An air cylinder tilts a robot's wrist through 90 degrees. Between the piston rod's eye and the wrist's lever, a pair of these pieces carries the force, one on each side.

- Two hardened pins, 7.98 mm in diameter, 55 mm apart
- The cylinder pushes with 754 N and pulls with 686 N, shared by the pair
- The wrist's body comes within 13 mm of the lower pin's axis at both ends of the swing
- 25 mm is free above the upper pin's axis
- Eye and lever are both 12 mm wide; the pins' length can be chosen
- The pins turn a little in every cycle, in oil mist
- 800 a year

Each piece only pulls and pushes between two pins, so a flat bar with round ends is enough. It is laser-cut from 4.76 mm mild steel, then tumbled and zinc-plated.

The ends have a 9 mm radius. That leaves 4 mm to the wrist's body at its nearest and 5 mm of metal round each hole. Half of 754 N is 377 N. Beside a hole there are 10 x 4.76 mm of steel, which gives 8 MPa, and the pin presses on its hole with 377 / (8 x 4.76) = 10 MPa. The thickness therefore serves the holes' wear more than their strength.

A laser-cut hole is too rough for a pin that turns, so both are drilled and reamed to 8.03 mm. That is a slip fit with 0.05 mm of play. Drilled and reamed in one jig, which sets the 55 mm between the holes, the two pieces of a pair match and share the load.

The part in CadQuery (millimetres):

```python
"""Wrist link."""

import cadquery as cq

SLIP_FIT = 0.03
LINK_L = 55
LINK_W = 16
LINK_T = 4.76
LINK_PIN = 8


def make_wrist_link():
    return (
        cq.Workplane("XY")
        .center(LINK_L / 2, 0)
        .slot2D(LINK_L + LINK_W + 2, LINK_W + 2)
        .extrude(LINK_T)
        .pushPoints([(-LINK_L / 2, 0), (LINK_L / 2, 0)])
        .circle((LINK_PIN + SLIP_FIT) / 2)
        .cutThruAll()
    )


result = make_wrist_link()
```
